- One side of the wrist that keeps a robot's suction tool level.
- Datum: wrist axis; x rearward, z up; y outward from the wrist's middle plane.
- Tool foot: a block whose side face is at y 10, from z -6 to -12; M3 threads at x -5 and 5, z -9.
- Wrist bearing: 5 x 10 x 4 mm, flange 11.6 x 0.8 mm at the outer end. A sleeve holds its inner ring's inner end at y 10; the pin's screw clamps that ring from outside.
- An opposite cheek, screwed to the same foot, mirrors this arrangement. The balls must carry no clamping load.
- Levelling pin: 5.03 mm seat, 40 mm from the axis at 105° from +x; 20 N from its rod.
- The forearm's plate is at y 17.
- Load on the tool: 0.5 kg, 59 mm ahead.
- 300 a year, indoors.

Two cheeks on one solid foot can't give sideways. If both bearings' flanges were seated hard, tightening the pin's screw would squeeze the balls.

So the flange is left free. Its recess is 0.9 mm deep in a 4 mm plate, which puts the recess floor 3.1 mm from the inner face. The bearing measures 3.2 mm from its inner end to the flange, so 0.1 mm stays open. The floor is milled to ±0.03 mm from the inner face, and the plate's thickness doesn't matter.

The blank is 6061-T6, laser-cut, with all holes finished in one clamping to hold the 40 mm lever. The levelling pin is pressed into a 5 mm reamed hole. The two foot screws are countersunk.

The outline joins four arcs: 10 mm radius round the bearing, 8.5 round the pin and 5 round each screw. At 4 mm, the cheek ends 3 mm short of the forearm's plate, room for the pin's head.

CAD program (OpenSCAD, mm):

```openscad
// Far wrist cheek. From the wrist's axis, x is rearward and y up; z points to the wrist's middle plane.
// The inner face is z = 0, 10 mm from that plane, and the outer face is z = -4.

$fn = 96;
eps = 0.01;

function polar(radius, angle) = radius * [cos(angle), sin(angle)];

LEVER = 40;                     // from the wrist's axis to the levelling pin
UPPER_LEVEL_ANGLE = 105;
PLATE = 4;
CLEAR = 3.4;
SINK = 6.8;                     // for ISO 10642 heads
LEAD_IN = 0.3;
RING_PRESS = 0.01;              // on a bearing's outer ring: a light fit that may slip; the flanges in the two cheeks then stop the wrist after 0.1 mm either way
PIVOT_BEARING = [5, 10, 4, 7, 11.6];        // MF105ZZ
BEARING_FLANGE = 0.8;
FLANGE_ROOM = 0.6;
WRIST_FLANGE = 0.9;             // the wrist's flanges lie free, so that its pin's screw can't draw the balls against the stiff cheeks
BOSS = 8;                       // the outline has 0.5 more round the levelling pin and 2 more round the bearing
PIN = 5;
BELL_PIN = polar(LEVER, UPPER_LEVEL_ANGLE);
WRIST_FOOT_T = 6;
WRIST_FOOT_TOP = -6;
WRIST_SCREWS = [for (x = [-5, 5]) [x, WRIST_FOOT_TOP - WRIST_FOOT_T / 2]];

// A through bore below z = 0 with a lead-in.
module reamed(d, depth) {
    rotate_extrude()
        polygon([
            [0, eps], [0, -depth - eps], [d / 2, -depth - eps],
            [d / 2, -LEAD_IN], [d / 2 + LEAD_IN, 0], [d / 2 + LEAD_IN, eps]
        ]);
}

// A deeper recess is wider, to let the chamfer mill in.
function flange_room(bearing, recess) = bearing[4] + FLANGE_ROOM + 2 * (recess - BEARING_FLANGE);

// The seat of a flanged bearing that lies flush with z = 0.
module bearing_seat(bearing, depth, recess = BEARING_FLANGE) {
    r = (bearing[1] - RING_PRESS) / 2;
    room = flange_room(bearing, recess) / 2;
    rotate_extrude()
        polygon([
            [0, eps], [0, -depth - eps], [r, -depth - eps],
            [r, -recess - LEAD_IN], [r + LEAD_IN, -recess],
            [room, -recess], [room, eps]
        ]);
}

// A through hole below z = 0 with a 90 degree countersink.
module countersunk(d, head, depth) {
    rotate_extrude()
        polygon([
            [0, eps], [0, -depth - eps], [d / 2, -depth - eps],
            [d / 2, -(head - d) / 2], [head / 2, 0], [head / 2, eps]
        ]);
}

// The flange's seat is held to the inner face, whatever the plate's thickness
module near_wrist_cheek() {
    difference() {
        linear_extrude(PLATE)
            hull() {
                for (p = WRIST_SCREWS)
                    translate(p) circle(5);
                circle(BOSS + 2);
                translate(BELL_PIN) circle(BOSS + 0.5);
            }
        translate([0, 0, PLATE])
            bearing_seat(PIVOT_BEARING, PLATE, WRIST_FLANGE);
        translate([BELL_PIN.x, BELL_PIN.y, PLATE])
            reamed(PIN, PLATE);
        for (p = WRIST_SCREWS)
            translate([p.x, p.y, PLATE])
                countersunk(CLEAR, SINK, PLATE);
    }
}

mirror([0, 0, 1])
    near_wrist_cheek();
```
